- A fixed upright beside a vehicle's drive wheel. A sprung arm moves up and down round it.
- Datum: the top of the 5 mm steel plate that it stands on. The plate has a 12.3 mm hole for it.
- The arm's pad, at rest: underside at 42 mm, with a slot of 17 × 14 mm round the upright.
- The arm may drop 4.5 mm, then meets a rubber sleeve, 20 × 11.6 bore × 12 high, that needs a seat under it.
- A second such sleeve, from 66.5 to 78.5 mm, stops it going up.
- A spring cap closes the top: underside at 78.5 mm, with a centring bore 12.2 wide and 6 deep, held by an M6 screw that reaches 11 mm into the upright.
- Load: up to 975 N upward on the cap, when the arm strikes the upper sleeve.
- 400 a year.

All the heights that matter lie on one axis, so one turned piece can set them without adjustment. I turn it from S235 bar, which also welds to the plate.

The foot is 20 mm wide and 25.5 high. The sleeve on its shoulder ends at 37.5, which leaves the arm its 4.5 mm of drop. Above, a 12 mm stem passes through the pad's slot with 1 mm free on each narrow side, and holds both sleeves by their bores. It ends at 84.5, the bottom of the cap's bore, so the cap always seats at the same height.

The stem is drilled for M6 with 14 mm of thread. The screw is the weakest section: 975 N on 20 mm² is 49 MPa.

Below, a 12 mm spigot, 5 long, centres the post in the plate and ends flush for welding.

The model, in CadQuery:

```python
"""Spring post. z = 0 stands on the drive plate. Its shoulder and its top set the arm's stops and the spring's preload."""

import cadquery as cq

BASE_T = 5
BASE_TOP = 34
BASE_Z = BASE_TOP - BASE_T
WHEEL_D = 150
AXLE_Z = WHEEL_D / 2
ARM_T = 8
SPRING_FITTED = 60
PAD_POCKET_H = 1.5
SPRING_Z = AXLE_Z + ARM_T / 2 - PAD_POCKET_H
BUFFER_D = 20
BUFFER_H = 12
DROOP_GAP = 4.5
BUMP_GAP = 18
LOW_BUFFER_Z, HIGH_BUFFER_Z, CAP_Z = AXLE_Z - ARM_T / 2 - DROOP_GAP - BUFFER_H, SPRING_Z + BUMP_GAP, SPRING_Z + SPRING_FITTED
SPRING_SPIGOT_L = CAP_Z - HIGH_BUFFER_Z - BUFFER_H
STEM_D = 12
STEM_PILOT = 6
STEM_THREAD_L = 14
STEM_DRILL_L = 18
STEM_SHOULDER, STEM_TOP = LOW_BUFFER_Z - BASE_Z, CAP_Z - SPRING_SPIGOT_L + STEM_PILOT - BASE_Z

r, foot = STEM_D / 2, BUFFER_D / 2
post = (
    cq.Workplane("XZ")
    .polyline([(0, -BASE_T), (r, -BASE_T), (r, 0), (foot, 0), (foot, STEM_SHOULDER), (r, STEM_SHOULDER), (r, STEM_TOP), (0, STEM_TOP)])
    .close()
    .revolve(360, (0, 0, 0), (0, 1, 0))
    .faces("<Z or >Z")
    .edges("%CIRCLE")
    .chamfer(0.5)
)
top = cq.Workplane("XY", origin=(0, 0, STEM_TOP))
post = post.cut(top.circle(6 / 2).extrude(-STEM_THREAD_L))
post = post.cut(top.circle(5 / 2).extrude(-STEM_DRILL_L))

result = post
```
